This is the sliding valve ring of a self-sealing helium union. It must press on the mating half's gasket before either valve opens, and shut its own side when the union is undone.

Zero is the mating face; plus points into the mating half. Coupled, your part's front is at 0; uncoupled, it moves to +5.
- Nose: 20.4 mm bore, from its rim at −2 to a floor at −12.5. The nut pulls this rim forward; the nut's bore is 24.1 mm.
- Fixed valve head: 11.5 mm across, from +1.5 to +4.5, with a 10 x 1 mm O-ring, on a 6 mm stem.
- Gasket in the mating face: its groove is 20.1 mm across.
- Spring behind: 16 mm outside, 12.4 inside, 64 to 96 N.
- O-ring for the nose bore: 18 x 1.5 mm.

Gas reaches 26 bar, also uncoupled, and carries a trace of oil. 150 a year.

All its working faces are round about one axis, so it is turned from free-cutting steel and zinc plated.

A 23 mm flange, 2 mm thick, covers the gasket's groove and passes inside the nut. When coupled it is clamped between the nose's rim and the mating face. The 20.3 mm body behind it slides in the nose, with a groove that squeezes the 1.5 mm O-ring by 20%.

The mouth is 11.6 mm across, which squeezes the valve head's ring by 20% too, and a cone leads that ring in. It ends in a step 3.5 mm deep. Uncoupled, the step lands behind the 3 mm head, so the sleeve stands 0.5 mm proud of it and meets the gasket first.

At 26 bar, gas and spring push the step onto the head with 2.6 × π/4 × (20.4² − 11.6²) + 64 = 639 N. Spread over 25.3 mm², that is 25 MPa.

Behind the step a 10 mm throat leaves 50 mm² round the stem for gas, and a shoulder for the spring.

The model, in build123d:

```python
"""Union sleeve."""

import math
from types import SimpleNamespace
from build123d import *

SEAL_CORD, SQUEEZE, GROOVE_W, SEAL_LEAD = 1.5, 0.8, 1.35, 30  # depth and width of a groove in cords; angle of a lead-in
FEMALE = SimpleNamespace(head=23.8, rim=-2, neck=-15, shank=20, pocket=16.5, web=-31, thread_end=-32.5, end=-37, holes=6, hole=3.5, hole_r=4.9)
SLEEVE = SimpleNamespace(flange=23, length=12, ring=18, ring_z=-9.8, throat=10, lead=0.5)  # lead: it is tight on the gasket so far before the poppets meet
PROBE = SimpleNamespace(d=6, head_t=3, ring=10, cord=1, slot=(8, 1.191, 1.2))
SLEEVE_BORE, SLEEVE_MOUTH = SLEEVE.ring + 2 * SQUEEZE * SEAL_CORD, PROBE.ring + 2 * SQUEEZE * PROBE.cord


def boss(d, z0, z1, mode=Mode.ADD):
    with Locations((0, 0, (z0 + z1) / 2)):
        Cylinder(d / 2, abs(z1 - z0), mode=mode)


def bore(d, z0, z1):
    boss(d, z0, z1, Mode.SUBTRACT)


def undercut(d, z0, z1):
    """A groove round z, down to the diameter d."""
    add(ring(2 * d, d, z0, z1), mode=Mode.SUBTRACT)


def ring_groove(inside, cord, z):
    """An outside groove with two walls, which keeps its O-ring."""
    undercut(inside, z - GROOVE_W * cord / 2, z + GROOVE_W * cord / 2)


def lead_length(wide, d):
    return (wide - d) / 2 / math.tan(math.radians(SEAL_LEAD))


def lead_in(wide, d, z, way):
    """A cone that begins at z and leads an O-ring toward way into the bore d."""
    length = lead_length(wide, d)
    with Locations((0, 0, z + way * length / 2)):
        Cone(*(wide / 2, d / 2)[::way], length, mode=Mode.SUBTRACT)


def rims(piece, *which):
    """The round edges about z, each named by its diameter and height."""
    return [e for e in piece.edges().filter_by(GeomType.CIRCLE) if any(abs(2 * e.radius - d) < 0.005 and (e.arc_center - Vector(0, 0, z)).length < 0.005 for d, z in which)]


def ring(od, inside, z0, z1):
    with BuildPart() as piece:
        boss(od, z0, z1)
        bore(inside, z0, z1)
    return piece.part


s, step = SLEEVE, -SLEEVE.lead - PROBE.head_t
with BuildPart() as sleeve:
    boss(s.flange, FEMALE.rim, 0)
    boss(SLEEVE_BORE - 0.1, -s.length, FEMALE.rim)
    chamfer(rims(sleeve, (s.flange, 0), (SLEEVE_BORE - 0.1, -s.length)), 0.3)
    ring_groove(s.ring, SEAL_CORD, s.ring_z)
    bore(s.throat, -s.length, step)
    bore(SLEEVE_MOUTH, step, 0)  # the step lands behind the poppet's head
    lead_in(SLEEVE_MOUTH + 0.8, SLEEVE_MOUTH, 0, -1)

result = sleeve.part
```
